- Seals the joint between a motor's rear housing and its sensor cover against dust and splashed water (IP54).
- Datum: motor axis.
- Both joint faces are flat. The cover's outline is 85 mm square; the housing's is up to 0.4 mm smaller all round. Each corner is cut back to walls 28.5 mm from the axis, with R4 ears and R5 roots.
- At the top, a wire slot about 7 mm wide breaks the housing's face; a separate seal covers it from outside.
- Metal stops hold the faces 0.8 mm apart.
- A rim on the housing, 39.4 mm in radius with a 0.5 mm fillet at its foot, stands through the joint.
- Four M4 screws cross it at (38.5, -24) and its quarter turns.
- The joint reaches about 100 °C, with traces of oil.
- 10,000 a year.

The gap is fixed at 0.8 mm, so the sheet's thickness sets the squeeze. A 1 mm sheet gives 20 percent, enough to follow painted castings without bulging far out of the joint. I use NBR for the oil; 100 °C is about as hot as it should run for long.

A flat ring of one thickness needs no mould, so it is cut with a steel-rule die.

The outside follows the cover's outline. The bore is 79.8 mm, which just clears the fillet at the rim's foot; a smaller bore would ride up on it and lift the joint. That leaves a sealing band of 2.1 mm on the housing at the corner roots. The screw holes are 4.5 mm, with 1.75 mm of rubber between hole and edge. That is the narrowest place, but it lies outside the sealing band.

The part in CadQuery (millimetres):

```python
"""Cover gasket."""

import cadquery as cq

FRAME = 85
RELIEF, EAR_R, ROOT_R = 28.5, 4, 5  # the corner reliefs that let a key reach the mounting screws
TIE_AT = (38.5, -24)
TIE_HOLE = 4.5
GASKET = 1
GASKET_BORE = 79.8  # clear of the rim's root

x, y = TIE_AT
TIES = [(x, y), (-y, x), (-x, -y), (y, -x)]

# two crossed bars leave the corner reliefs open
bar = cq.Workplane("XY").rect(FRAME, 2 * RELIEF).extrude(GASKET).edges("|Z").fillet(EAR_R)
body = bar.union(bar.rotate((0, 0, 0), (0, 0, 1), 90))
roots = cq.selectors.BoxSelector((-RELIEF - 1, -RELIEF - 1, 0), (RELIEF + 1, RELIEF + 1, GASKET))
body = body.edges("|Z").edges(roots).fillet(ROOT_R)

gasket = (
    body.faces(">Z")
    .workplane(origin=(0, 0, 0))
    .hole(GASKET_BORE)
    .pushPoints(TIES)
    .hole(TIE_HOLE)
)

result = gasket
```
